We need the floor and both ends of a sealed robot hull, 40 a year. Datum: middle of the floor's underside; front is -x; sizes in mm.

- Side plates are welded on at y = ±310. Their edge runs level to x = ±480, rises at 45° to x = ±566 at height 86, then upright to 303.
- A sealed lid lies on top, with M6 screws at x = ±545, y = 0 and ±200.
- Battery tray: M6 at (±90, ±269).
- Motor drives, both ends: M8 at height 155, y = ±97 and ±293; at height 233, y = ±195.
- Front necks: 32 at y 0, height 220; 22 at y 62, height 220, and at y 0 and ±52, height 155; 12 at y -60, height 245.
- Hitch on the rear slope: M8 at y = ±59, 59 and 104 up from its lower corner, into a blind-threaded steel bar inside on each side.

The 42 kg battery lands at 3 g. Expect stones, mud and hosing.

The hull must stay tight, so the fewer seams the better. I make floor, slopes and end walls from one sheet with six bends. To close the hull, only the two side seams, the lip corners, the hitch's two bars and the four axle plates behind the side plates' axle holes are left to weld. The bars are welded all round, so that their blind threads let no water in.

Mild steel S235, 3 mm, is laser cut and bent with a 4 mm inside radius. It welds easily and takes stones. The battery's 42 x 9.81 x 3 = 1.24 kN presses on the floor, spread by the tray.

Each end wall turns inward at the top as a lip, which ends 32 mm in from the wall's outer face. It gives the lid's seal a flat land, and its 8.7 mm holes take pressed blind nuts, so no screw opens a way for water. The lips stop short of the corners, where those of the side plates meet them. If they were cut so in the flat, the last 24 mm of the bend at each end of a lip would have only 1 mm of flange behind it, too short to rest on the bending die, and would not fold. The blank therefore keeps the lip at the bend's full width, to y = ±304.7, and the four 24 x 24 mm corners are cut off after bending, before the side plates go on. The program builds the tub with these corners off, so they are added to the blank that is unfolded from it.

All other openings are cut in the flat: 6.6 for M6, 9 for M8, and 0.5 over each neck. They lie clear of the bends, so they stay round.

The part in CadQuery (millimetres):

```python
"""Hull tub. Floor, chins and end walls in one sheet; the origin is under the floor's middle."""

import cadquery as cq

CLEAR = {3: 3.4, 4: 4.5, 5: 5.5, 6: 6.6, 8: 9, 10: 11}
CLINCH_HOLE = {4: 5.4, 6: 8.7}
SHEET, SHEET_R = 3, 4
SIDES = ENDS = (-1, 1)
HULL_X, HULL_Y, HULL_BOTTOM, HULL_TOP, CHIN, HULL_LIP = 566, 313, 195, 498, 86, 32
HULL_IN = HULL_Y - SHEET
DRIVE_Y, SPREADER_Z = 195, 350
SPREADER_SCREWS = [(-98, 0), (98, 0), (0, 78)]
HITCH_BOLTS = (59, 104)
HITCH_BOLT_Y = 59
LIP_Y = 295
BEARER_X = (240, 520)
BEARER_BOLT = 25
BEARER_BOLT_Y = (-LIP_Y, -200, 0, 200, LIP_Y)
BATTERY_TRAY_SCREWS = [(x, y) for x in (-90, 90) for y in (-269, 269)]
ISOLATOR_Z, TOW_Y, SOCKET_Y, SOCKET_Z, BREATHER = 415, -62, (-52, 0, 52), 350, (60, 440)
ISOLATOR_NECK, SOCKET_NECK, BREATHER_NECK = 32, 22, 12

B90 = SHEET_R + SHEET  # from the outer corner of a square bend back to where its radius starts
FLOOR_HALF = HULL_X - CHIN
HEIGHT = HULL_TOP - HULL_BOTTOM
LIP_LAND = 1  # the lips meet in stepped corners, which are welded shut
END_BEND_HALF = HULL_Y - B90 - LIP_LAND - 0.3
END_LIP_HALF = HULL_Y - HULL_LIP - 0.3  # as finished; the blank's lip is as wide as its bend, and its corners are cut off after bending
OUTER_BOLT_X = BEARER_X[1] + BEARER_BOLT

floor = cq.Workplane("XY")
top = cq.Workplane("XY", origin=(0, 0, HEIGHT))
walls = cq.Workplane("YZ", origin=(0, 0, -HULL_BOTTOM))
rear = cq.Workplane("YZ", origin=(-HULL_X, 0, -HULL_BOTTOM))
front_chin = cq.Workplane(cq.Plane(origin=(FLOOR_HALF, 0, 0), xDir=(0, -1, 0), normal=(-1, 0, 1)))

# the bent sheet, as a closed band
tub = (
    cq.Workplane("XZ")
    .polyline([
        (-FLOOR_HALF, 0), (FLOOR_HALF, 0), (HULL_X, CHIN),
        (HULL_X, HEIGHT), (-HULL_X, HEIGHT), (-HULL_X, CHIN),
    ])
    .close()
    .extrude(HULL_IN, both=True)
    .edges("|Y")
    .fillet(SHEET_R + SHEET)
    .faces("|Y")
    .shell(-SHEET)
)

# the opening between the lips, and the lips' stepped corners
tub = (
    tub.copyWorkplane(top)
    .rect(2 * (HULL_X - HULL_LIP), 2 * HULL_Y)
    .cutBlind(-B90)
    .copyWorkplane(top)
    .pushPoints([(0, s * (HULL_Y + END_BEND_HALF) / 2) for s in SIDES])
    .rect(2 * HULL_X + 10, HULL_Y - END_BEND_HALF)
    .cutBlind(-B90)
    .copyWorkplane(top)
    .pushPoints([(0, s * (HULL_Y + END_LIP_HALF) / 2) for s in SIDES])
    .rect(2 * (HULL_X - B90 - LIP_LAND), HULL_Y - END_LIP_HALF)
    .cutBlind(-B90)
)

# floor, hitch and lip holes
tub = (
    tub.copyWorkplane(floor)
    .pushPoints(BATTERY_TRAY_SCREWS)
    .circle(CLEAR[6] / 2)
    .cutBlind(SHEET)
    .copyWorkplane(front_chin)
    .pushPoints([(s * HITCH_BOLT_Y, along) for s in SIDES for along in HITCH_BOLTS])
    .circle(CLEAR[8] / 2)
    .cutBlind(SHEET)
    .copyWorkplane(top)
    .pushPoints([(end * OUTER_BOLT_X, y) for end in ENDS for y in BEARER_BOLT_Y[1:-1]])
    .circle(CLINCH_HOLE[6] / 2)
    .cutBlind(-SHEET)
)

# spreader screws, through both end walls
tub = (
    tub.copyWorkplane(walls)
    .pushPoints([(s * DRIVE_Y + y, SPREADER_Z + z) for s in SIDES for y, z in SPREADER_SCREWS])
    .circle(CLEAR[8] / 2)
    .cutBlind(HULL_X + 1, both=True)
)

# isolator, sockets, tow switch and breather
for points, neck in (
    ([(0, ISOLATOR_Z)], ISOLATOR_NECK),
    ([(y, SOCKET_Z) for y in SOCKET_Y] + [(-TOW_Y, ISOLATOR_Z)], SOCKET_NECK),
    ([(-BREATHER[0], BREATHER[1])], BREATHER_NECK),
):
    tub = tub.copyWorkplane(rear).pushPoints(points).circle((neck + 0.5) / 2).cutBlind(SHEET)

result = tub
```
